A flat Hall switch, 4.1 x 3 x 1.5 mm, has to find the home position of a robot's shoulder. It sits on the turret's flat face, 31.5 mm from the shoulder axis. The arm sweeps past with its back only 3 mm off that face. A 5 mm magnet in the arm's edge passes over the same radius, its nearest side 4.5 mm off the face.

Design the piece that holds the switch. Its three thin leads come from a cable groove that ends about 30 mm from the switch, below it and to one side, and they mustn't stray into the gap. You may sink the piece up to 1 mm into the turret. It carries no load, and we need one.

The gap decides the thickness. The piece stands 2.25 mm proud, which leaves 0.75 mm to the moving arm and puts the switch's face 2.25 mm from the magnet's edge.

It is a PETG strip, 8 x 27 mm, printed flat. The lowest 1 mm drops into a bed in the turret, which fixes its place and angle while the glue sets. The switch lies flush in a pocket 1.5 mm deep with 0.1 mm of play each side. From there a groove of the same depth runs out through the lower end, so the leads can lie below the surface as far as the strip's end. The arm also sweeps over the 20 mm or so of bare face between there and the cable groove, so the leads must be glued down, both in the strip and across that face. Screws would need heads in a 3 mm gap, so both strip and switch are glued.

CAD program (CadQuery, mm):

```python
"""Shoulder sensor holder.

The origin is the middle of the strip, on the turret's face; z points to the arm, y to the strip's upper end.
"""

import cadquery as cq

HALL = (4.1, 3, 1.5)                      # TO-92 flat package
HOLDER = (8, 27, 2.25)
HOLDER_SENSOR = 9
HOLDER_SINK = 1                           # depth of its bed in the turret
SHOULDER_HALL = (0, HOLDER_SENSOR, HOLDER[2])


def hall_pocket(at, leads=0):
    """A bed for a Hall switch, with a groove along -y for its leads."""
    w, h, t = HALL
    return (
        cq.Workplane("XY", origin=at)
        .center(0, -leads / 2)
        .rect(w + 0.2, h + 0.2 + leads)
        .extrude(-t)
    )


holder = (
    cq.Workplane("XY", origin=(0, 0, -HOLDER_SINK))
    .rect(HOLDER[0], HOLDER[1])
    .extrude(HOLDER_SINK + HOLDER[2])
    .edges("|Z")
    .fillet(1)
    .cut(hall_pocket(SHOULDER_HALL, leads=HOLDER[1]))
)

result = holder
```
